Each leg of a floor-standing gantry robot needs a foot that ties it to a concrete floor with M10 anchors. Take the leg's centre as datum, x across and y front to back.

The leg's end is 80 mm in x and 40 mm in y, with M8 threads at x ±20. A bracket stands against each 80 mm face and reaches y ±60. The brackets' M6 threads are at x ±34, y ±26 and at x 0, y ±48.

In an emergency stop the leg brings 1.5 kN down or 0.9 kN up, together with 150 N m about x. The foot must lie flat on the floor, in a dry room. An instrument rolls past 120 mm from the leg's centre. We need 800 a year.

The foot is a flat plate that takes every screw from below, so I laser cut it from 8 mm S235. All eight screws are countersunk: an M8 head needs 5 mm of depth, which leaves 3 mm under it and a flat underside.

The plate is 150 x 180 mm. Four 11 mm anchor holes sit at x ±64, y ±75. That is 15 mm beyond the brackets, so a 20 mm washer clears them.

The worst pull on one pair of anchors is 150 / 0.15 + 450 = 1.45 kN. It acts 27 mm from the outer bracket screw and gives 39 N m. Across the plate there, less the countersink, that is about 27 MPa, far below the steel's 235 MPa.

The plate is tumbled to break its edges and powder coated. Its sides stand 75 mm from the leg's centre, clear of the instrument.

The model, in OpenSCAD:

```openscad
// Foot plate.

$fn = 96;

foot_width = 150;
foot_length = 180;
foot_thick = 8;
foot_corner = 2;
anchor = 11;
anchor_x = 64;
anchor_y = 75;

leg_depth = 40;
leg_slot_x = 20;
bracket_ends = [[-34, 6], [34, 6], [0, 28]];

m6_clear = 6.6;
m8_clear = 9;
countersink = 2.24;  // ISO 10642 head, in diameters

sides = [-1, 1];
eps = 0.01;

module rectangle_rounded(width, length, corner) {
    offset(r = corner)
        square([width - 2 * corner, length - 2 * corner], center = true);
}

module through_hole(d) {
    translate([0, 0, -eps])
        cylinder(d = d, h = foot_thick + 2 * eps);
}

// A screw hole with its 90 degree countersink at z = 0.
module countersunk_hole(d, clear) {
    sink = (countersink - 1) * d / 2;
    through_hole(clear);
    translate([0, 0, -eps])
        cylinder(r1 = countersink * d / 2 + eps, r2 = d / 2, h = sink + eps);
}

module anchor_holes() {
    for (a = sides, b = sides)
        translate([a * anchor_x, b * anchor_y, 0])
            through_hole(anchor);
}

// Where the plate is screwed to the leg's cores, and to its two brackets.
module leg_holes() {
    for (a = sides)
        translate([a * leg_slot_x, 0, 0])
            countersunk_hole(8, m8_clear);
}

module bracket_holes() {
    for (b = sides, end = bracket_ends)
        translate([end[0], b * (leg_depth / 2 + end[1]), 0])
            countersunk_hole(6, m6_clear);
}

module foot() {
    difference() {
        linear_extrude(foot_thick)
            rectangle_rounded(foot_width, foot_length, foot_corner);
        anchor_holes();
        leg_holes();
        bracket_holes();
    }
}

foot();
```
